Anyone must be able to stop a robotic mower with one slap on this button, wherever the hand lands, even with 150 N. Heights count from the floor of its well, which is 47 mm long and open at the rear, and narrows from 56 mm wide there to 49 mm at its front wall, 23.5 mm ahead of the button's axis. A guide tube of 11 mm, with a bore of 7.3 mm that narrows downward by 0.6 degrees a side, stands on the button's axis from -18 to 9.2 mm. A switch 13 mm ahead of the axis lies under a 4.3 mm hole, whose collar rises to 4 mm, and has its plunger's top at -4.7 mm; it trips after 0.8 mm and must not be pushed more than 2.1 mm. A spring, 13.4 mm wide and 11 mm high as fitted, lifts the button with about 4 N. Sun, rain and frost; 30,000 a year.

A large cap on one long stem answers a hit anywhere. It is moulded in red ASA, which holds its colour outdoors.

The cap is 44 x 54.1 mm and stands 13 mm above the well's floor. Its half width at the rear edge, before the corners are rounded, is 27.3 mm, which gives a gap of 0.5 mm to the well all along. With 28 mm it would be 0.1 mm too wide on each side near its rear corners at rest and 0.13 mm when pressed, and could rub or stick. Its hem ends 1.7 mm above that floor, which sets the travel, so a 150 N blow goes from the hem into the housing and not into the switch. The top is 2 mm thick and lies 1.8 mm above the guide tube, which backs it when it bends.

A stem 7 mm thick at the top follows the tube's taper down its whole 27.2 mm and keeps the cap level when a corner is pressed. A pilot hole in its end takes a screw and a washer, which hold the button against the spring.

A finger ends 0.2 mm above the switch's plunger. Full travel therefore presses it by 1.5 mm, midway between 0.8 to trip and 2.1 at most, with room for moulding scatter both ways.

CAD program (build123d, mm):

```python
"""Stop button. x points forward and z up from the lawn: the well's floor lies at z = 262, the button's axis at x = 40."""

import math
from build123d import *

SMALL_PILOT = 2.3
PANEL_Z = 247
BUTTON = [(17, 0), (19, 27.3), (63, 24), (63, 0)]  # half of its outline; its side runs 0.5 inside the well's
BUTTON_TOP, BUTTON_X, BUTTON_TRAVEL = 275, 40, 1.7
BUTTON_FLOOR = 262  # of its well
BUTTON_GUIDE = (244, 271.2)
STEM_D = 7
PLUNGER_X = 53  # where the button's finger meets the stop switch
BOARD = 1.6


def tan(degrees):
    return math.tan(math.radians(degrees))


def pin(at, z0, z1, d0, d1=None, draft=0.6):
    """A drafted round from z0 to z1: d0 across at z0, and narrowing toward z1 unless d1 is given."""
    d1 = d0 - 2 * abs(z1 - z0) * tan(draft) if d1 is None else d1
    plane = Plane((*at[:2], z0), z_dir=(0, 0, 1 if z1 > z0 else -1))
    return Solid.make_cylinder(d0 / 2, abs(z1 - z0), plane) if d0 == d1 else Solid.make_cone(d0 / 2, d1 / 2, abs(z1 - z0), plane)


def grown(points, by):
    """A closed polygon with each side moved outward."""
    points = [Vector(*p) for p in points]
    turn = math.copysign(1, sum(p.cross(q).Z for p, q in zip(points, points[1:] + points[:1])))
    normals = [(q - p).normalized().cross(Vector(0, 0, turn)) for p, q in zip(points, points[1:] + points[:1])]
    return [tuple(p + (m + n) * (by / (1 + m.dot(n))))[:2] for p, m, n in zip(points, normals[-1:] + normals, normals)]


def outline(points, by=0, radius=0):
    """A polygon as a face, grown by so much, with round corners."""
    face = Face(Wire.make_polygon(grown(points, by)))
    return face.fillet_2d(radius + by, face.vertices()) if radius else face


def prism(points, z0, z1, draft=1, by=0, radius=0, plane=Plane.XY):
    """A polygon, grown by so much at z0, that narrows with its draft toward z1."""
    ends = ((z0, by), (z1, by - abs(z1 - z0) * tan(draft)))
    return Solid.make_loft([plane.offset(z) * outline(points, b, radius).outer_wire() for z, b in ends], ruled=True)


def whole(half):
    """An outline from its half, without the two points on the middle."""
    return [*half[1:-1], *((x, -y) for x, y in half[-2:0:-1])]


PANEL_TOP = PANEL_Z + BOARD
SWITCH_TOP = PANEL_TOP + 8.7

hem, x0 = BUTTON_FLOOR + BUTTON_TRAVEL, BUTTON_X
crown = [(15, hem), (16, 270), (21, BUTTON_TOP), (53, BUTTON_TOP), (64, 269.5), (64, hem)]
with BuildPart() as button:
    add(prism(whole(BUTTON), hem, BUTTON_TOP, 3, radius=3) & prism(crown, -40, 40, 0, plane=Plane.XZ))
    chamfer([e for e in button.edges() if abs(e.center().Y) > 20 and e.center().Z > BUTTON_TOP - 0.1], 1.2)
    add(prism(whole(BUTTON), hem - 1, BUTTON_TOP, 3, by=-1.8, radius=3) & prism(crown[:-1] + [(64, 250), (15, 250)], -40, 40, 0, by=-2, plane=Plane.XZ), mode=Mode.SUBTRACT)
    add(pin((x0, 0), BUTTON_TOP - 1, BUTTON_GUIDE[0], STEM_D))
    add(pin((PLUNGER_X, 0), BUTTON_TOP - 1.5, SWITCH_TOP + 0.2, 3.2))  # presses the switch 1.5, between its 0.8 to trip and its 2.1 in all
    add(pin((x0, 0), BUTTON_GUIDE[0], BUTTON_TOP - 3.5, SMALL_PILOT + 0.2), mode=Mode.SUBTRACT)

result = button.part
```
